We need the outer body of a driveshaft flex disc, 30,000 a year. It holds the skeleton together, seals it from water and grit, and flexes once a turn as neighbouring stations shift axially.

Datum: disc centre, middle plane. Six steel bushings, 34.8 mm across and 25 mm long with 0.8 mm chamfers, stand 60 degrees apart on a 50.24 mm radius. Each is filled by a cushion with a 34 mm rim, whose end faces lie 13.5 mm from the middle plane on one side and 14 mm on the other, alternating. On each face a 3 mm wide rib follows the rim for 132 degrees, centred 83 degrees anticlockwise from the outward radial line, seen from above. It ends 16 mm from the middle plane on the 13.5 mm side, and 18 mm on the other, with 0.5 mm steps at its ends. A bolt sleeve stands in the cushion, 2.5 mm off the bushing's centre, away from the ribs. A washer is pressed onto each end of it after the body is moulded. Cord loops 4 mm thick join neighbouring bushings within 11 mm of the middle plane. Thin steel rings cap them, out to 11.4 mm, with lobes facing each other between the bushings.

A 36 mm pilot passes through the centre. Flange faces lie at +-16.5 mm. Stay inside a 165 mm circle. Range is -40 to 90 C.

The body must stretch with the skeleton and stay bonded to it, so it is natural rubber injected round the finished skeleton.

At 27 mm thick it leaves 2.1 mm over the steel rings. The outline is a hexagon, 143 mm across the flats and rounded to 149 mm at the corners, with about 2.9 mm over the loops there. The 42 mm hole leaves 1.1 mm over the cords and clears the pilot by 2.8 mm a side at the mould seam.

Between stations, a radial slit in each face relieves the skin where it flexes. It is 1.4 mm wide with 3 mm round ends against tearing, and only 2 mm deep, so solid rubber remains between the rings.

The mould shuts on each cushion in a 38 mm groove, 1.2 mm deep. That leaves 0.9 mm over the rings, but only 0.1 mm over the bushings' chamfers.

The part in CadQuery (millimetres):

```python
"""Body."""

import math

import cadquery as cq

BOLTS = 6
BOLT_CIRCLE = 100
PITCH = 360 / BOLTS
OFFSET = 2.5  # each sleeve lies clockwise of its bushing's centre, away from the ribs
RIB_HEADING = 83  # from the radial line
LAG = math.degrees(math.asin(OFFSET * math.sin(math.radians(RIB_HEADING)) / (BOLT_CIRCLE / 2)))
SPAN = (BOLT_CIRCLE / 2 * math.cos(math.radians(LAG))
        + OFFSET * math.cos(math.radians(RIB_HEADING)))  # bushing to axis, and to the next
BODY_D = 149
BODY_FLATS = 143
BODY_T = 27
CORNER_R = 30
EDGE_R = 1.5
CENTRE_D = 42
SEAM_H = 0.2
SEAM_W = 0.6
SEAM_DROP = 1.6
GROOVE_D = 38
GROOVE_DEPTH = 1.2
SLIT_AT = 46.5
SLIT_L = 18.5
SLIT_W = 1.4
SLIT_DEPTH = 2  # blind, so that solid rubber lies between the rings
SLIT_END_D = 3
SLIT_FLOOR_R = 0.5
MOUTH_R = 0.4
LUG_AT = 16.7  # the lugs bridge the groove and lap onto the cushion's faces
LUG_L = 5
LUG_W = 4.2
LUG_H = 1.3  # above the body's face
LUG_R = 1
LUG_ANGLE = 72
PACK_T = 4
PACK_BEVEL = 1.1  # the narrow packs' outer edge beds into the rings' bends
WIDE_W = 11
NARROW_W = WIDE_W / 2
STACK_TOP = WIDE_W / 2 + NARROW_W
BUSH_D = 34.8
BUSH_L = 25
BUSH_CHAMFER = 0.8
RIM_D = 34
RIB_W = 3
RIB_ANGLE = 132
LOW_RIB_END = 16  # just behind the washer's face; it gives if the flange floats onto it
HIGH_RIB_END = -18
RING_T = 0.4
RING_D = BUSH_D + 2 * PACK_T
GUIDE_D = BUSH_D + 0.2
TOOTH_D = BUSH_D - 0.1  # the teeth bite on the bushing
TEETH = 6
NOTCH_D = 3
NOTCH_ANGLE = 9  # to each side of a tooth
LOBE_W = 16
LOBE_H = 9
LOBE_BEND_R = 4 * RING_T
LOBE_ROOT = RING_D / 2 - PACK_BEVEL  # the lobes lie close to the packs
LOBE_CORNER_R = 1
LOBE_HEADINGS = (180 - PITCH, 180 + PITCH)  # toward the two neighbours
WASHER_T = 2
SPIGOT_H = 3.5
SPIGOT_END = 20
SLEEVE_L = 38.5
FLUSH_H = 0.5  # the bolt's head or nut bears on the sleeve itself
FLUSH_END = SPIGOT_END - SLEEVE_L
SPIGOT_SHOULDER = SPIGOT_END - SPIGOT_H - WASHER_T
FLUSH_SHOULDER = FLUSH_END + FLUSH_H + WASHER_T
FLOAT_IN = 1
FLOAT_OUT = 2
SPIGOT_FACE = SPIGOT_SHOULDER - FLOAT_IN
FLUSH_FACE = FLUSH_SHOULDER + FLOAT_OUT


def turn(angle):
    return cq.Location((0, 0, 0), (0, 0, 1), angle)


def shift(x, y=0, z=0):
    return cq.Location((x, y, z))


FLIP = cq.Location((0, 0, 0), (1, 0, 0), 180)
WAY_UP = [cq.Location() if k % 2 else FLIP for k in range(BOLTS)]
STATIONS = [turn(k * PITCH) * shift(SPAN) for k in range(BOLTS)]
SPANS = [at * turn(LOBE_HEADINGS[0]) * shift(SPAN / 2) for at in STATIONS]
BUSHINGS = [at * turn(RIB_HEADING) * way for at, way in zip(STATIONS, WAY_UP)]
WIDE_PACKS = SPANS[1::2]
NARROW_PACKS = [at * side * shift(0, 0, (WIDE_W + NARROW_W) / 2) for side in (FLIP, cq.Location()) for at in SPANS[0::2]]
RINGS = [at * side * shift(0, 0, -STACK_TOP - RING_T) for side in (cq.Location(), FLIP) for at in STATIONS]


def make_cushioned_bushing():
    """The bushing, filled by its cushion. The ribs face +x, the low one up."""
    chamfer_start = BUSH_L / 2 - BUSH_CHAMFER
    chamfer_end = chamfer_start + (BUSH_D - RIM_D) / 2  # where the cushion's rim meets it
    bushing = (
        cq.Workplane("XZ")
        .polyline([
            (0, HIGH_RIB_END),
            (RIM_D / 2, HIGH_RIB_END),
            (RIM_D / 2, -chamfer_end),
            (BUSH_D / 2, -chamfer_start),
            (BUSH_D / 2, chamfer_start),
            (RIM_D / 2, chamfer_end),
            (RIM_D / 2, LOW_RIB_END),
            (0, LOW_RIB_END),
        ])
        .close()
        .revolve(360, (0, 0), (0, 1))
    )
    # Only the ribs stand beyond the cushion's faces
    half = math.radians(RIB_ANGLE / 2)
    inner = RIM_D / 2 - RIB_W
    clear = RIM_D
    for face, height in ((SPIGOT_FACE, clear), (FLUSH_FACE, -clear)):
        around_rib = (
            cq.Workplane("XY", origin=(0, 0, face))
            .moveTo(clear * math.cos(half), clear * math.sin(half))
            .threePointArc((-clear, 0), (clear * math.cos(half), -clear * math.sin(half)))
            .lineTo(inner * math.cos(half), -inner * math.sin(half))
            .threePointArc((inner, 0), (inner * math.cos(half), inner * math.sin(half)))
            .close()
            .extrude(height)
        )
        bushing = bushing.cut(around_rib)
    return bushing


def cord_pack(width):
    """An oval winding round two neighbouring bushings."""
    outer = BUSH_D + 2 * PACK_T
    return (
        cq.Workplane("XY", origin=(0, 0, -width / 2))
        .slot2D(SPAN + outer, outer)
        .slot2D(SPAN + BUSH_D, BUSH_D)
        .extrude(width)
    )


def make_wide_pack():
    return cord_pack(WIDE_W)


def make_narrow_pack():
    winding = cord_pack(NARROW_W)
    rim = winding.faces(">Z").val().outerWire()
    return winding.newObject(rim.Edges()).chamfer(PACK_BEVEL)


def make_support_ring():
    """It lies on z = 0, lobes up."""
    # Hard strip takes straight bends only, so the lobes are flat
    bend_top = RING_T + LOBE_BEND_R
    root = cq.Workplane("XY").box(LOBE_ROOT, LOBE_W, RING_T, centered=(False, True, False))
    beyond = root.translate((LOBE_ROOT, 0, 0))
    bend = (
        cq.Workplane("YZ", origin=(LOBE_ROOT, 0, 0))
        .moveTo(0, RING_T / 2)
        .rect(LOBE_W, RING_T)
        .revolve(90, (0, bend_top), (-1, bend_top))
    )
    lobe = (
        cq.Workplane("YZ", origin=(LOBE_ROOT + LOBE_BEND_R, 0, 0))
        .moveTo(0, (bend_top + LOBE_H) / 2)
        .rect(LOBE_W, LOBE_H - bend_top)
        .extrude(RING_T)
        .edges("|X and >Z")
        .fillet(LOBE_CORNER_R)
    )
    lobe = root.union(bend).union(lobe)

    ring = cq.Workplane("XY").circle(RING_D / 2).extrude(RING_T)
    for heading in LOBE_HEADINGS:
        ring = ring.cut(beyond.rotate((0, 0, 0), (0, 0, 1), heading))
        ring = ring.union(lobe.rotate((0, 0, 0), (0, 0, 1), heading))

    opening = cq.Workplane("XY").circle(TOOTH_D / 2).extrude(RING_T)
    for angle in (-NOTCH_ANGLE, NOTCH_ANGLE):
        notches = (
            cq.Workplane("XY")
            .polarArray(BUSH_D / 2, angle, 360, TEETH)
            .circle(NOTCH_D / 2)
            .extrude(RING_T)
        )
        opening = opening.union(notches)
    # Guide edges stand back between the teeth
    guide = cq.Workplane("XY").cylinder(
        RING_T, GUIDE_D / 2, angle=360 / TEETH - 2 * NOTCH_ANGLE, centered=(True, True, False)
    )
    for k in range(TEETH):
        opening = opening.union(guide.rotate((0, 0, 0), (0, 0, 1), NOTCH_ANGLE + k * 360 / TEETH))
    return ring.cut(opening)


def skeleton():
    """The cushioned bushings, cord packs and support rings, as they lie in the body."""
    kinds = [(make_cushioned_bushing(), BUSHINGS), (make_support_ring(), RINGS),
             (make_wide_pack(), WIDE_PACKS), (make_narrow_pack(), NARROW_PACKS)]
    return [piece.val().moved(at) for piece, places in kinds for at in places]


def plate(height, grow=0):
    """The body's outline, grown all round, as a plate on z = 0."""
    disc = cq.Workplane("XY").circle(BODY_D / 2 + grow).extrude(height)
    return (
        cq.Workplane("XY")
        .polygon(BOLTS, (BODY_FLATS + 2 * grow) / math.cos(math.pi / BOLTS))
        .extrude(height)
        .intersect(disc)
        .edges("|Z")
        .fillet(CORNER_R + grow)
    )


def body_outside():
    """The body as its mould shapes it, its pockets still filled."""
    top = BODY_T / 2
    body = (
        plate(top)
        .cut(cq.Workplane("XY").circle(CENTRE_D / 2).extrude(top))
        .faces(">Z")
        .edges()
        .fillet(EDGE_R)
    )

    # Seams run round the rim below its edge, and round the middle of the centre hole
    rim_seam = (
        plate(SEAM_W, SEAM_H)
        .cut(cq.Workplane("XY").circle(BOLT_CIRCLE / 2).extrude(SEAM_W))
        .translate((0, 0, top - SEAM_DROP - SEAM_W))
    )
    centre_seam = (
        cq.Workplane("XY")
        .circle(BOLT_CIRCLE / 2)
        .circle(CENTRE_D / 2 - SEAM_H)
        .extrude(SEAM_W / 2)
    )
    body = body.union(rim_seam).union(centre_seam)

    # Relief slits, with round ends and floors against tearing
    floor = top - SLIT_DEPTH
    slits = (
        cq.Workplane("XY", origin=(0, 0, floor))
        .polarArray(SLIT_AT, PITCH / 2, 360, BOLTS)
        .rect(SLIT_L, SLIT_W)
        .extrude(SLIT_DEPTH)
    )
    for end_at in (SLIT_AT - SLIT_L / 2, SLIT_AT + SLIT_L / 2):
        ends = (
            cq.Workplane("XY", origin=(0, 0, floor))
            .polarArray(end_at, PITCH / 2, 360, BOLTS)
            .circle(SLIT_END_D / 2)
            .extrude(SLIT_DEPTH)
        )
        slits = slits.union(ends)
    body = (
        body.cut(slits)
        .edges()
        .filter(lambda e: abs(e.Center().z - floor) < 0.01)
        .fillet(SLIT_FLOOR_R)
    )

    # Each pocket is ringed by the groove where the mould shuts on the cushion
    grooves = (
        cq.Workplane("XY", origin=(0, 0, top - GROOVE_DEPTH))
        .polarArray(SPAN, 0, 360, BOLTS)
        .circle(GROOVE_D / 2)
        .extrude(GROOVE_DEPTH)
    )
    body = (
        body.cut(grooves)
        .faces(">Z")
        .edges("%CIRCLE")
        .filter(lambda e: abs(e.radius() - GROOVE_D / 2) < 0.01)
        .fillet(MOUTH_R)
    )

    # A lug at each end of each rib
    lug = (
        cq.Workplane("XY")
        .box(LUG_L, LUG_W, GROOVE_DEPTH + LUG_H, centered=(True, True, False))
        .edges("|Z")
        .fillet(LUG_R)
        .faces(">Z")
        .edges()
        .fillet(LUG_R / 2)
    )
    lugs = [
        lug.val().moved(at * turn(heading) * shift(LUG_AT, 0, top - GROOVE_DEPTH))
        for at in STATIONS
        for heading in (RIB_HEADING - LUG_ANGLE, RIB_HEADING + LUG_ANGLE)
    ]
    body = body.union(cq.Workplane("XY").newObject(lugs))
    return body.mirror("XY", union=True)


outside, inserts = body_outside(), skeleton()
result = outside.cut(cq.Workplane("XY").newObject(inserts))
```
